The cranked axle of a tracked carrier has a deep arm at each end, and the arm's front plate meets stumps and stones first. We want a stiffener on that plate's front face.

- The front plate is S355, 9.53 mm thick. From the machine's middle it runs out to 440 mm; its top edge is 418 mm above the ground and its lower edge about 235 mm at the inner end.
- Behind it, cross plates back it at 223 to 236 mm and at 424 to 440 mm from the middle. The span between them is bare but for its lower and upper edges, where the axle's 6.35 mm floor and top plates back it at 236 to 242 mm and at 412 to 418 mm above the ground.
- The plate's inner edge leans outward toward the top. A pitching body moves inside it, so stay more than 232 mm from the middle.
- Outdoor use, painted with the axle.
- 300 a year, left and right alike if possible.

The bare span between the cross plates gives most halfway along, 330 mm from the machine's middle, and needs help there, from floor to top plate. A plain strip can do that: 12 mm wide, laser-cut from 6.35 mm S355 and welded flat on the front face. Over its own width it takes the wall from 9.53 to 15.88 mm, which makes it (15.88 / 9.53)³ = 4.6 times as stiff there.

The strip runs from 238 to 418 mm above the ground. It ends about 7.5 mm above the plate's lower edge, still over the floor, and flush with the top. It leans 38 mm outward on the way up, roughly parallel to the plate's own inner edge, and starts 305 mm from the middle. That puts its centre at half height 330 mm out, with 88 mm of the 188 mm span bare on either side. Set close along the inner edge, from 234 mm, the same strip would have its centre at 259 mm, close beside the inner cross plate, and would leave 159 mm of the span bare in one piece. There are no holes and no bends, so turning the blank over gives the other side.

The part in FreeCAD (millimetres):

```python
"""Arm rib."""

import FreeCAD as App
import Part
from FreeCAD import Vector

T6 = 6.35
ARM_TOP = 418
FLOOR_Z = 236
ARM_RIB = [(305, FLOOR_Z + 2), (317, FLOOR_Z + 2), (355, ARM_TOP), (343, ARM_TOP)]  # its centre lies halfway between the cross plates


def plate(corners, t):
    """A flat plate on z = 0."""
    points = [Vector(u, v, 0) for u, v in corners]
    face = Part.Face(Part.makePolygon(points + points[:1]))
    return face.extrude(Vector(0, 0, t))


def make_arm_rib():
    return plate(ARM_RIB, T6)


result = make_arm_rib()
Part.show(result)
```
